The red lamp on top of a toy rover's beacon is a dummy: no bulb, just a coloured cap that a child presses onto its post. The post ends in a peg for an 8.9 mm hole, 3 mm long, with four small ribs that stand 0.05 mm over the hole's radius. The peg rises from a flat rim 13 mm across, which should stay visible as a ledge. Behind the post's axis, 11.7 mm away, a solar panel swings past. It sits high on the toy, so it needs to be light and have no sharp edge, and we want 100,000 a year.

Red ABS gives the colour right through, without paint or film. The drum is 11 mm across and 12.8 high, which leaves a ledge of 1 mm on the post's rim and plenty of room to the panel.

The lower 3.1 mm is an 8.9 mm seat with a lead-in, a little deeper than the peg is long, so the drum's edge closes on the rim. The peg brings the crush ribs, so this hole stays plain and round. Its wall is 1.05 mm, thin enough to yield a little as the ribs go in.

Above the seat the hollow carries on at 8.8 mm to within 1.1 mm of the top, so the walls are even and nothing sinks. That hollow and the outside have 0.6 degrees of draft, and the piece pulls straight off its core with the parting at the lower edge. The top edge is rounded by 0.4 mm.

The part in CadQuery (millimetres):

```python
"""Beacon drum."""

import cadquery as cq

FIRM = 1.1
DRAFT = 0.6
LEAD_IN = 0.3
DRUM_D, DRUM_H, DRUM_SEAT_D, DRUM_SEAT_L = 11, 12.8, 8.9, 3

seat = cq.Workplane("XY").circle(DRUM_SEAT_D / 2).extrude(DRUM_SEAT_L + 0.1)
pocket = (
    cq.Workplane("XY", origin=(0, 0, DRUM_SEAT_L))
    .circle((DRUM_SEAT_D - 0.1) / 2)
    .extrude(DRUM_H - DRUM_SEAT_L - FIRM, taper=DRAFT)
)

drum = (
    cq.Workplane("XY")
    .circle(DRUM_D / 2)
    .extrude(DRUM_H, taper=DRAFT)
    .faces(">Z")
    .edges()
    .fillet(0.4)
    .cut(seat)
    .faces("<Z")
    .edges(cq.selectors.RadiusNthSelector(0))
    .chamfer(LEAD_IN)
    .cut(pocket)
)

result = drum
```
